Each end of a robot's turning range needs a one-shot shock absorber. It sits round a 22 mm rod with its back against an iron wall, and a flat steel slider must meet it 42 mm from that wall; the room round the rod's axis is 26 mm to each side, 25 mm below, and 21 mm above, where the rim of the robot's turret passes over the end near the wall. It has to stand 12 kN from the robot's own drive again and again without harm, yet take 730 J in a crash at no more than about 30 kN, after which it is replaced. Two go into every robot, so 800 are made a year.

Rubber in 42 mm could not take 730 J at a steady 30 kN, because its force climbs as it is squeezed. A thin metal cup that folds keeps its force nearly level.

I turn it from 6061-T6 bar: 35 mm outside, 32 mm inside, with a 1.5 mm wall. By estimate it folds at about 27 kN, so 730 J need 27 mm of the 39 mm that are free above the foot. The rest is room for the folded metal. This is to be tested.

The 27 kN is a mean, and the first fold asks for more. The plain wall has 158 mm² and would yield only at 158 × 276 = 44 kN, so the chamfer of the mouth has to bring the first peak down to about 30 kN. No sum here shows that it does: the test must record that peak too. It must also show whether the folds rub on the turret's rim, as they may stand out by some 4 mm and have 3.5 mm above the cup.

The mouth has a 0.7 mm chamfer inside, which leaves a lip of 0.8 mm where the first fold starts. At 12 kN that lip sees 12,000 / 86 mm² = 140 MPa, well below yield.

The 3 mm foot has a 22.1 mm hole that centres the cup on the rod. Outside and bore are cut in one set-up, since an uneven wall would fold to one side.

The model, in OpenSCAD:

```openscad
// Stop buffer. The chamfer of its mouth starts the first fold.

$fn = 96;

stop_rod_d = 22;
stop_buffer_d = 35;
stop_buffer_wall = 1.5;
stop_buffer_l = 42;
stop_buffer_foot = 3;

stop_buffer_hole = stop_rod_d + 0.1;
stop_buffer_bore = stop_buffer_d - 2 * stop_buffer_wall;

stop_buffer = [
    [stop_buffer_hole / 2, 0, 0.5],
    [stop_buffer_d / 2, 0, 1.5],
    [stop_buffer_d / 2, stop_buffer_l],
    [stop_buffer_bore / 2, stop_buffer_l, 0.7],
    [stop_buffer_bore / 2, stop_buffer_foot],
    [stop_buffer_hole / 2, stop_buffer_foot, 0.5]
];

function flat(p) = [p[0], p[1]];

// The point at a distance from p on the way to q.
function toward(p, q, distance) = p + (q - p) * distance / norm(q - p);

// A profile of [r, z] or [r, z, chamfer] as plain points.
function chamfered(points) = let (n = len(points)) [
    for (i = [0 : n - 1])
        let (
            before = flat(points[(i + n - 1) % n]),
            p = flat(points[i]),
            after = flat(points[(i + 1) % n])
        )
        each (len(points[i]) > 2
            ? [toward(p, before, points[i][2]), toward(p, after, points[i][2])]
            : [p])
];

rotate_extrude()
    polygon(chamfered(stop_buffer));
```
